On its left side, a robot's formed chest cover must be held to a 5 mm steel plate on the frame. The plate leans 30° forward and has two 4.5 mm holes, 66 mm apart up its slope, for M4 x 12 screws from behind. The cover doesn't reach the plate: its edge ends 18 mm ahead of the plate's front face. Its inner skin runs about 27 mm outboard of the screws at the lower end and 40 mm at the upper, and it is curved. The joint carries the cover's own weight and a hand's push of 100 N; the arms don't load it. No screw may show on the chest. Fifty a year.

With no screw allowed through the skin, the lug is bonded inside the cover and takes its screws at the plate. Sintered PA12 lets the outer side copy the skin, less 0.2 mm for adhesive, without a mould.

The lug has two steps. A pad 20 mm wide and 84 mm high stands against the plate and bridges the 18 mm to the cover's edge. From it, an 18 mm thick web runs outboard to the skin, starting 2 mm inside the edge so that the cover's rim stays free.

The bond measures about 18 x 84 mm, or 1,500 mm². A 100 N push shears it at less than 0.1 MPa.

Two 5 mm holes, 10 mm deep, take melted-in M4 inserts. The screws reach 7 mm into them.

The part in CadQuery (millimetres):

```python
"""Left chest lug. Bonded into the chest cover and screwed to the steel plate.

z = 0 is the plate's front face, with z to the rear and y up the plate. x = 0 is the robot's middle, and its left is at -x:
the screws are at x = -122, y = -153 and -87.
"""

import math
import cadquery as cq

LEAN = 30
SHOULDER_Y, SHOULDER_Z = -19, 441  # where the axes of the two shoulders meet
GLUE_LINE = 0.2
SHELL_WALL = 3
SHELL_DRAFT = 3
TORSO = [(170, 6, 215, 258, 3.6, 2.2), (240, -46, 206, 280, 3.2, 2.4), (300, -104, 190, 305, 3, 2.4), (360, -172, 170, 330, 2.9, 2.6), (420, -228, 146, 342, 2.9, 2.8),
         (480, -260, 102, 330, 3, 2.4), (540, -267, 30, 296, 3.1, 2.1), (590, -248, -36, 250, 3.1, 2), (620, -222, -82, 184, 2.9, 2), (638, -160, -128, 44, 2.3, 2)]
SEAM_AHEAD = 18  # the seam at the cover's edge, before the plate's front face
SPINE_D = 60
FRAME_T = 10
BLOCK_BACK = 45
CROSS_AT = -120
CHEST_BOLTS = (244, 66)


def eased(rows, count):
    """Rows at even steps, on curves through the given ones that never overshoot."""
    steps = [math.dist(a[:5], b[:5]) ** 0.7 for a, b in zip(rows, rows[1:])]
    rates = [[(v - u) / h for u, v in zip(a, b)] for a, b, h in zip(rows, rows[1:], steps)]
    slopes = [rates[0], *([2 * p * q / (p + q) if p * q > 0 else 0 for p, q in zip(a, b)] for a, b in zip(rates, rates[1:])), rates[-1]]
    out = []
    for i in range(count):
        s, k = i * sum(steps) / (count - 1), 0
        while k < len(steps) - 1 and s > steps[k]:
            s, k = s - steps[k], k + 1
        t, h = s / steps[k], steps[k]
        out.append([(1 + 2 * t) * (1 - t) ** 2 * a + t * (1 - t) ** 2 * h * p + t * t * (3 - 2 * t) * b + t * t * (t - 1) * h * q
                    for a, b, p, q in zip(rows[k], rows[k + 1], slopes[k], slopes[k + 1])])
    return out


def girth(row, draft, count=28):
    """Points round one section, a superellipse between its inner and outer edge; draft: degrees on its flanks, and on its other two sides."""
    z_in, y_in, z_out, y_out, width, full_in, full_out = row
    middle = cq.Vector(0, (y_in + y_out) / 2, (z_in + z_out) / 2)
    half = cq.Vector(0, (y_out - y_in) / 2, (z_out - z_in) / 2)
    points = []
    for k in range(count):
        c, s = math.cos(2 * math.pi * k / count), math.sin(2 * math.pi * k / count)
        n = full_out if s > 0 else full_in
        c, s = (v * (abs(c) ** n + abs(s) ** n) ** (-1 / n) for v in (c, s))
        wide, deep = width / 2 - abs(s) * half.Length * math.radians(draft[0]), half.Length - abs(c) * width / 2 * math.radians(draft[1])
        points.append(middle + cq.Vector(c * wide, 0, 0) + half.normalized() * (s * deep))
    return points


def inset(rings, wall):
    """The sections of the room that lies one wall inside these."""
    out = []
    for i, ring in enumerate(rings):
        before, after, quarter = rings[max(i - 1, 0)], rings[min(i + 1, len(rings) - 1)], len(ring) // 4
        middle = (ring[0] + ring[2 * quarter]) * 0.5
        axis = (ring[0] - middle).cross(ring[quarter] - middle).normalized()
        normals = [(ring[(k + 1) % len(ring)] - ring[k - 1]).cross(after[k] - before[k]).normalized() for k in range(len(ring))]
        normals = [n * (-1 if normals[0].x > 0 else 1) for n in normals]
        rise = wall * sum(n.dot(axis) for n in normals) / len(ring)
        level = [n - axis * n.dot(axis) for n in normals]
        out.append([p + axis * rise + v.normalized() * ((wall - rise * n.dot(axis)) / max(v.Length, 0.3)) for p, n, v in zip(ring, normals, level)])
    return out


def sculpt(rows, wall, draft=(0, 0)):
    """The room one wall inside a smooth solid through rows."""
    sections = []
    for ring in inset([girth(row, draft) for row in rows], wall):
        way = (8 * (ring[1] - ring[-1]) - ring[2] + ring[-2]) * (1 / 12) if False else ((ring[1] - ring[-1]) * 8 - ring[2] + ring[-2]) * (1 / 12)
        edge = cq.Edge.makeSpline([*ring, ring[0]], tangents=[way, way * 0.99], parameters=list(range(len(ring) + 1)), scale=False)
        sections.append(cq.Wire.assembleEdges([edge]))
    return cq.Solid.makeLoft(sections)


LEANING = cq.Location((0, SHOULDER_Y, SHOULDER_Z), (1, 0, 0), LEAN)  # z up along the plate, y out of the back
FACING = cq.Location((0, SHOULDER_Y, SHOULDER_Z), (1, 0, 0), 90 - LEAN)  # z midway between the arms
SPINE_TOP = FACING * cq.Location((0, 0, BLOCK_BACK - FRAME_T))
SPINE_REAR = (LEANING.inverse * SPINE_TOP).toTuple()[0][1] + SPINE_D / 2
# the plate's front face: y up the plate, z out of the back
BACK = LEANING * cq.Location((0, SPINE_REAR, 0)) * cq.Location((0, 0, 0), (1, 0, 0), 90) * cq.Location((0, 0, 0), (0, 1, 0), 180)
TORSO_SEAM = cq.Vector((BACK * cq.Location((0, 0, -SEAM_AHEAD))).toTuple()[0])


def seam_y(z):
    return TORSO_SEAM.y + (TORSO_SEAM.z - z) * math.tan(math.radians(LEAN))


def chest_form(wall):
    """The room inside the chest, widest at the seam and alike before and behind it."""
    rows = []
    for z, front, _, width, fullness, _ in eased(TORSO, 21):
        depth = abs(front - seam_y(z))
        rows.append((z, seam_y(z) - depth, z, seam_y(z) + depth, width, fullness, fullness))
    return sculpt(rows, wall, draft=(SHELL_DRAFT, 0))


side = -1
bolt_x = side * CHEST_BOLTS[0] / 2

foot = cq.Workplane(origin=(bolt_x, CROSS_AT, 0)).rect(20, CHEST_BOLTS[1] + 18).extrude(-(SEAM_AHEAD + 10))
wing = cq.Workplane(origin=(bolt_x + side * 30, CROSS_AT, -SEAM_AHEAD - 2)).rect(80, CHEST_BOLTS[1] + 18).extrude(-18)

lug = (
    foot.union(wing)
    .intersect(cq.Workplane(obj=chest_form(SHELL_WALL + GLUE_LINE).moved(BACK.inverse)))
    .copyWorkplane(cq.Workplane("XY"))
    .pushPoints([(bolt_x, CROSS_AT + b * CHEST_BOLTS[1] / 2) for b in (-1, 1)])
    .hole(5, 10)
)

result = lug
```
